Seal a filter cartridge into the dust box of a robot vacuum, so that no air reaches the fan unfiltered.

Take the cartridge's rear face as datum. It measures 70.8 × 26 mm, with a frame only 1.2 mm wide round the pleats. The box has a shoulder opposite. Its gap to the frame is 2.3 mm at the top and 2.0 mm at the bottom, because the moulded seat tapers. The shoulder overlaps the frame's outline by 2 mm at both ends and along the bottom. Along the top there is none: the lid's own seal lies across the frame there.

The owner lifts the cartridge out upward to clean it, and the seal should come with it. Suction of up to 4,000 Pa pushes the cartridge toward the shoulder. Dry, dusty air. One per robot, 60,000 robots a year.

The gap varies by 0.3 mm, so the seal must be soft and thick compared with that. A 3 mm foam ring is squeezed by 23% at the top and 32% at the bottom, which keeps it closed everywhere without pushing the cartridge out of its seat. Suction helps: 4,000 Pa on the full face adds 7 N toward the shoulder.

The outline matches the frame, 70.8 × 26 mm. The ring is 3 mm wide all round, because a strip as narrow as the 1.2 mm frame would tear in handling and miss much of the shoulder. It therefore covers 1.8 mm of the pleats' edge, which takes a fifth of their open face: 64.8 × 20 mm is left of 68.4 × 23.6 mm. Most of the pleats behind the ring still work, because the folds run upright and their air can leave along them to the opening. The top strip has no shoulder behind it and closes up to the lid's seal.

Foam sheet is cut on a steel-rule die, with small corner radii that a bent rule can follow. The ring is bonded to the cartridge, so it comes out with it.

The part in CadQuery (millimetres):

```python
"""Filter gasket."""

import cadquery as cq

WALL = 2
BIN_FLOOR = 35
BIN_RIM = 63
MOUTH_GASKET_T = 3


def pad(w, h, t, r):
    return cq.Workplane("XY").rect(w, h).extrude(t).edges("|Z").fillet(r)


FILTER_SPAN = (-38.4, 33.2)
FILTER_W = FILTER_SPAN[1] - FILTER_SPAN[0] - 0.8
FILTER_H = BIN_RIM - BIN_FLOOR - WALL

gasket = pad(FILTER_W, FILTER_H, MOUTH_GASKET_T, r=0.6).cut(
    pad(FILTER_W - 6, FILTER_H - 6, MOUTH_GASKET_T, r=1)
)

result = gasket
```
